Design the driving pulley on a door motor in an indoor robot. Distances are from the motor's mounting face, along its shaft, in mm.
- Shaft: 6 across with a flat 2.5 from the axis, ending at 20.2. A 3 mm deck lies against the face.
- Belt: 3GT, 3 pitch, 6 wide, centred at 15.7. It drives a 32-tooth pulley at half speed.
- That pulley's lip keeps the belt from running away from the motor; this part must stop it running toward the motor.
- Torque: up to 0.95 N m, both ways, where the motor's clutch slips.
- It must come off with a hand tool.
- 480 a year.

Half speed onto 32 teeth makes this a 16-tooth pulley, 14.5 mm across. At full torque the belt pulls with 0.95 N m / 7.64 mm = 124 N.

Below the grooves only 3.1 mm of metal is left around the 6 mm bore, and a set screw there would cut into the grooves. So a plain hub, 18 mm across and 6 mm long, stands on the motor's side. It gives an M3 set screw 6 mm of thread, two diameters, and the screw bears on the shaft's flat. The hub also stands higher than the belt's back, so its face is the flange that stops the belt.

The toothed part is 8 mm long for the 6 mm belt. The whole piece, 14 mm long, is turned and reamed from 6061-T6 bar; the grooves are milled, open at the free end.

The model, in CadQuery:

```python
"""Small pulley. z = 0 is its free end, level with the shaft's end 20.2 from the motor's face; z runs toward the motor."""

import math
import cadquery as cq

BELT_PITCH = 3
BELT_CORD = 0.38
SMALL_PULLEY_TEETH = 16
SMALL_PULLEY_D = round(SMALL_PULLEY_TEETH * BELT_PITCH / math.pi - 2 * BELT_CORD, 2)
PULLEY_W = 8
TOOTH_GAP = 2
TOOTH_DEEP = 1.15
TOOTH_FLARE = 9
SMALL_PULLEY_L, SMALL_HUB_D, SET_SCREW_Z = 14, 18, 11
MOTOR_SHAFT = 6


def polar(centre, radius, angle):
    return centre[0] + radius * math.cos(math.radians(angle)), centre[1] + radius * math.sin(math.radians(angle))


def turned(profile):
    """A round piece from its half section of (diameter, z)."""
    return cq.Workplane("XZ").polyline([(d / 2, z) for d, z in profile]).close().revolve(360, (0, 0, 0), (0, 1, 0))


def bored_round(profile, bore, lead=0.3):
    """A round piece with a through bore and a lead-in at both ends."""
    z0, z1 = profile[0][1], profile[-1][1]
    return turned([(bore, z0 + lead), (bore + 2 * lead, z0), *profile, (bore + 2 * lead, z1), (bore, z1 - lead)])


SMALL_PULLEY_PROFILE = [(SMALL_PULLEY_D, 0), (SMALL_PULLEY_D, PULLEY_W), (SMALL_HUB_D, PULLEY_W), (SMALL_HUB_D, SMALL_PULLEY_L)]


def grooves(diameter, count):
    """Round-bottomed tooth gaps whose flanks flare outward."""
    x, y = polar((0, 0), TOOTH_GAP / 2, 90 + TOOTH_FLARE)
    end_x, end_y = polar((x, y), TOOTH_GAP, TOOTH_FLARE)
    gap = (
        cq.Workplane("XY")
        .moveTo(end_x, -end_y)
        .lineTo(x, -y)
        .threePointArc((-TOOTH_GAP / 2, 0), (x, y))
        .lineTo(end_x, end_y)
        .close()
        .extrude(PULLEY_W)
        .val()
    )
    return (
        cq.Workplane("XY")
        .polarArray(diameter / 2 + TOOTH_GAP / 2 - TOOTH_DEEP, 0, 360, count)
        .eachpoint(lambda loc: gap.moved(loc))
    )


set_screw_hole = cq.Workplane("YZ", origin=(0, 0, SET_SCREW_Z)).circle(1.5).extrude(SMALL_HUB_D)

result = (
    bored_round(SMALL_PULLEY_PROFILE, MOTOR_SHAFT)
    .cut(grooves(SMALL_PULLEY_D, SMALL_PULLEY_TEETH))
    .cut(set_screw_hole)
)
```
